The rear bearing of a 300 kW alternator, a 6314 (70 × 150 × 35 mm), needs a housing that stays on the rotor while the end bracket is fitted over it. Measure from the bracket's inner face, outward positive, in mm. The bracket is 28 thick there, with a 186 bore and four 11 holes on a 209 circle; inside, 260 diameter is free. The bearing lies from 0 to 35 and must slide 2 either way, but its outer ring must not creep round. Inboard of it the shaft is 84. An outer cap seats at 40, reaches in to 37, and has four 6.6 holes on a 168 circle. The radial load is 3 kN at 1,800 rpm, and grease must stay in. 300 a year.

Cast iron is stiff, wears well under a sliding ring and comes near to shape from a simple sand mould. Spigot, bearing seat and seal bore are then turned in one chucking, so they share one axis.

A 230 × 15 mm flange lies against the bracket's inner face and is tapped M10, so the bolts go in from outside. The spigot, 185.94 mm, fits the 186 mm bore.

The seat is 150.03 mm and runs from −2 to the face at 40. With the cap's tip at 37, the bearing has its 2 mm either way. A groove 4 mm wide and 2.4 mm deep holds a 3 mm O-ring, squeezed by about a fifth, which grips the outer ring but lets it slide.

Inboard lie a 5 mm deep grease space and an 85 mm bore, 8 mm long, that leaves 0.5 mm round the shaft. The wall round the seat is 18 mm thick, enough for four M6 threads for the cap.

The model, in CadQuery:

```python
"""Bearing cartridge. z runs outward along the shaft, and the bracket's inner face lies at z = 1000."""

import math
import cadquery as cq

PITCH = {4: 0.7, 5: 0.8, 6: 1, 8: 1.25, 10: 1.5, 12: 1.75, 16: 2}
TAP_DRILL = {4: 3.3, 5: 4.2, 6: 5, 8: 6.8, 10: 8.5, 12: 10.2, 16: 14}
FRAME_Z1 = 1000
LIGHT_PRESS = 0.02
BEARING_Z = 1000
BEARING_BORE = 70
BEARING_D = 150
END_FLOAT = 2
BEARING_PLAY = 0.03
O_RING_GROOVE = (2.4, 4)
CARTRIDGE_Z = 985
CARTRIDGE_D = 186
CARTRIDGE_FLANGE_D = 230
CARTRIDGE_CIRCLE = 209
CAP_Z = 1040
CAP_CIRCLE = 168
CARTRIDGE_TAP_L = 16
SHAFT_D = (100, 110, 120, 136, 100, 90, 84, BEARING_BORE + LIGHT_PRESS, 60)  # hub, blower, poles, collar, neck, exciter, rectifier, bearing (m5), pilot exciter


def polar(radius, angle):
    return (radius * math.cos(math.radians(angle)), radius * math.sin(math.radians(angle)))


def circle_of(diameter, count, start=0):
    return [polar(diameter / 2, start + 360 * k / count) for k in range(count)]


def holes(start, end, diameter, places=((0, 0),)):
    return cq.Workplane("XY", origin=(0, 0, start)).pushPoints(places).circle(diameter / 2).extrude(end - start)


def blind_taps(d, face, floor, places=((0, 0),)):
    """Tapped along z from a face, and drilled three pitches further."""
    drilled = holes(face, floor + math.copysign(3 * PITCH[d], floor - face), TAP_DRILL[d], places)
    return holes(face, floor, d, places).union(drilled)


CARTRIDGE_HOLES = circle_of(CARTRIDGE_CIRCLE, 4, 45)
CAP_HOLES = circle_of(CAP_CIRCLE, 4)
SEAT_R, SEAT_FLOOR, GREASE_R, SEAL_GAP = (BEARING_D + BEARING_PLAY) / 2, BEARING_Z - END_FLOAT, BEARING_D / 2 - 8, 0.5
CARTRIDGE_OUTSIDE = [
    (CARTRIDGE_FLANGE_D / 2 - 1, CARTRIDGE_Z),
    (CARTRIDGE_FLANGE_D / 2, CARTRIDGE_Z + 1),
    (CARTRIDGE_FLANGE_D / 2, FRAME_Z1),
    (CARTRIDGE_D / 2 - 0.03, FRAME_Z1),
    (CARTRIDGE_D / 2 - 0.03, CAP_Z - 2),
    (CARTRIDGE_D / 2 - 1, CAP_Z),
]
O_RING_Z = BEARING_Z + 12

cartridge = (
    cq.Workplane("XZ")
    .moveTo(SHAFT_D[6] / 2 + SEAL_GAP, CARTRIDGE_Z)
    .lineTo(SHAFT_D[6] / 2 + SEAL_GAP, SEAT_FLOOR - 5)
    .lineTo(GREASE_R - 2, SEAT_FLOOR - 5)
    .tangentArcPoint((GREASE_R, SEAT_FLOOR - 3), relative=False)
    .lineTo(GREASE_R, SEAT_FLOOR)
    .lineTo(SEAT_R - 1, SEAT_FLOOR)
    .tangentArcPoint((SEAT_R, SEAT_FLOOR + 1), relative=False)
    .lineTo(SEAT_R, CAP_Z - 1)
    .lineTo(SEAT_R + 1, CAP_Z)
    .polyline(CARTRIDGE_OUTSIDE[::-1], includeCurrent=True)
    .close()
    .revolve(360, (0, 0, 0), (0, 1, 0))
    .cut(holes(O_RING_Z - O_RING_GROOVE[1] / 2, O_RING_Z + O_RING_GROOVE[1] / 2, 2 * (SEAT_R + O_RING_GROOVE[0])))
    .cut(holes(CARTRIDGE_Z, FRAME_Z1, 10, CARTRIDGE_HOLES))  # M10
    .cut(blind_taps(6, CAP_Z, CAP_Z - CARTRIDGE_TAP_L, CAP_HOLES))
)

result = cartridge
```
